- Holds the fixed die of a small wire shear inside a welding head.
- Datum: the die's axis.
- Die: a hardened pin with a 16 mm shank. An M6 screw crosses it at right angles, 7.5 mm from its rear end, and stops it from turning.
- A cutting lever turns on the same pin, 0.2 mm in front of this part. An air cylinder pushes it with 480 N at 84 mm from the axis.
- Behind: two insulating posts with M8 threads, 26 mm to one side of the axis, at 18 and 50 mm above it.
- On the other side: the pressure roll of the wire feeder, 29 mm from the axis and in line with the cross screw.
- The wire is live, so the part is live too and may touch nothing but the posts.
- The die is changed when blunt.
- 300 a year.

The cylinder's push makes 480 × 0.084 = 40 N m about the die. The cross screw takes it as a couple over 16 mm, 2.5 kN at each side. That needs no more than mild steel.

The holder is cut by laser from 15 mm S235; the die's bore is then reamed and the edge drilled in a jig. Fifteen millimetres give the die a seat nearly one diameter long. They also leave 4.4 mm of metal on both sides of the 6.2 mm cross hole.

Round the die, the plate is a tongue 26 mm wide, with 5 mm of wall beside the bore. The M6 screw passes one wall and the die, and threads into the other wall. Its thread is short, but it works mainly in shear. Taking out that one screw frees the die. It must come back 20 mm for that, and on the pressure roll's side there would be only 10 mm between its head and the roll. So it goes in from the posts' side, where the way is open: the 6.2 mm hole is in that wall, and the M6 thread in the wall toward the roll.

From the tongue the plate steps sideways to the two 9 mm post holes.

CAD program (CadQuery, mm):

```python
"""Die holder. The die's axis stands at x = -58, y = -236, along z. y is up; z = 0 is the rear face, on the posts."""

import cadquery as cq

CLEAR = {3: 3.4, 4: 4.5, 5: 5.5, 6: 6.6, 8: 9, 10: 11, 12: 13.5, 16: 17.5, 20: 22, 24: 25}

BAR_T = 15  # the plate's thickness
WIRE_Z = -236
SHEAR_AT = (-58, WIRE_Z)
DIE_D = 16
SHEAR_INSULATORS = ((-32, -186), (-32, -218))
DIE_HOLDER = ((-71, -248, 8), (-45, -248, 8), (-45, -227, 3), (-21, -227, 4), (-21, -176, 4), (-45, -176, 6), (-71, -216, 10))  # corners (x, y, radius)
DIE_BOLT_D, DIE_BOLT_CLEAR, DIE_BOLT_GRIP = 6, 6.2, 13  # it crosses the die, and takes its torque; its head is on the posts' side, away from the pressure roll

# the plate
result = cq.Workplane("XY").polyline([(x, y) for x, y, r in DIE_HOLDER]).close().extrude(BAR_T)
for x, y, r in DIE_HOLDER:
    result = result.edges("|Z").edges(cq.selectors.NearestToPointSelector((x, y, BAR_T / 2))).fillet(r)

# insulator screws and die
result = (
    result.faces(">Z").workplane(origin=(0, 0, 0))
    .pushPoints(SHEAR_INSULATORS).hole(CLEAR[8])
    .pushPoints([SHEAR_AT]).hole(DIE_D)
)

# die screw: clearance on the +X side of the die, thread on the other
across = cq.Workplane("YZ", origin=(*SHEAR_AT, BAR_T / 2))
result = (
    result
    .cut(across.circle(DIE_BOLT_CLEAR / 2).extrude(DIE_BOLT_GRIP + 0.5))
    .cut(across.circle(DIE_BOLT_D / 2).extrude(-DIE_BOLT_GRIP - 0.5))
)
```
